The suction channel of a floor squeegee is open at both ends, and air that leaks in there never lifts any water. Each end needs a closure.

- Channel section at the ends, from the floor up: between two rubber blades, about 16.5 mm wide up to 18 mm; then between two steel lips, about 8.5 mm wide up to a steel plate at 44 mm.
- The section is symmetrical, but the walls run together at about 7°, so the width changes slightly along the channel.
- M4 x 10 screws hold the blades to the lips. At each end the front lip's last screw is 30 mm above the floor and about 5 mm in from the rear lip's end, and it stands 1 mm out of the lip into the channel.
- The squeegee runs on two wheels, which set its height. The blades are let down in slots, by up to 4 mm, as they wear.
- The closure may be glued to the lips, not to the blades, which are replaced as they wear.
- It must not scratch the floor or hold the blades up.
- Wet with disinfectant.
- 600 a year.

The closure has to seal against walls that aren't parallel, and against blades that it can't be glued to. A soft plug with some squeeze does both, so I cut it from 6 mm natural rubber sheet, the kind of material that already touches the floor beside it.

Its outline follows the channel in two steps: 17.5 mm wide up to 18 mm, then 9.5 mm wide up to the plate at 44 mm. Each step is about 1 mm wider than its gap. Over 6 mm of thickness the converging walls change the gap by only 0.7 mm, so the rubber still presses on both sides everywhere.

The plug ends level with the blades' edges. The wheels carry the squeegee, and worn blades are let down to the floor again, so the plug doesn't hold them up.

The shoulders sit under the lips' lower edges and keep the plug from riding up. The narrow part is glued between the lips; the wide part only presses on the blades. An M4 x 10 in the front lip's last hole would run 1 mm into the glued face, and the front blade couldn't be changed without disturbing the plug. So I ask the squeegee bar's designer for M4 x 8 screws: with 5 mm of band and blade under its head, the last one has 3 mm of thread in the 4 mm lip, and stops 1 mm short of the plug. I ask for that length in every blade screw, so that no long one can end up beside the plug when a blade is changed. The glue must stay off the last hole. A simple die cuts the flat shape.

The model, in build123d:

```python
"""End plug. Squeezed between the lips and between the blades, it closes the suction channel's end.
Drawn lying flat: x runs across the channel, y up from the floor, and z along the channel."""

from build123d import *

ARM_Z = 48
BAR_T = 4
BAR_WALL_T = 4
LIP_Z = 18
END_PLUG_W = 17.5
END_PLUG_T = 6
UP = (0, 0, 1)
CUT = Mode.SUBTRACT


def mirrored(right):
    """A whole outline from its right half, which runs from the floor up."""
    return [*right, *((-x, y) for x, y in reversed(right))]


def circles(points, d):
    """Holes in the sketch."""
    with Locations(*points):
        Circle(d / 2, mode=CUT)


def flat_piece(outline, t, holes=(), corners=(), radius=8):
    """A plate in the xy plane. holes: (points, diameter); corners: the points of the outline that are rounded."""
    with BuildPart(mode=Mode.PRIVATE) as part:
        with BuildSketch() as sketch:
            Polygon(*outline, align=None)
            if corners:
                fillet([sketch.vertices().sort_by_distance(outline[k])[0] for k in corners], radius)
            for points, d in holes:
                circles(points, d)
        extrude(amount=t, dir=UP)
    return part.part


half = END_PLUG_W / 2

result = flat_piece(mirrored([(half, 0), (half, LIP_Z), (half - BAR_WALL_T, LIP_Z), (half - BAR_WALL_T, ARM_Z - BAR_T)]), END_PLUG_T)
```
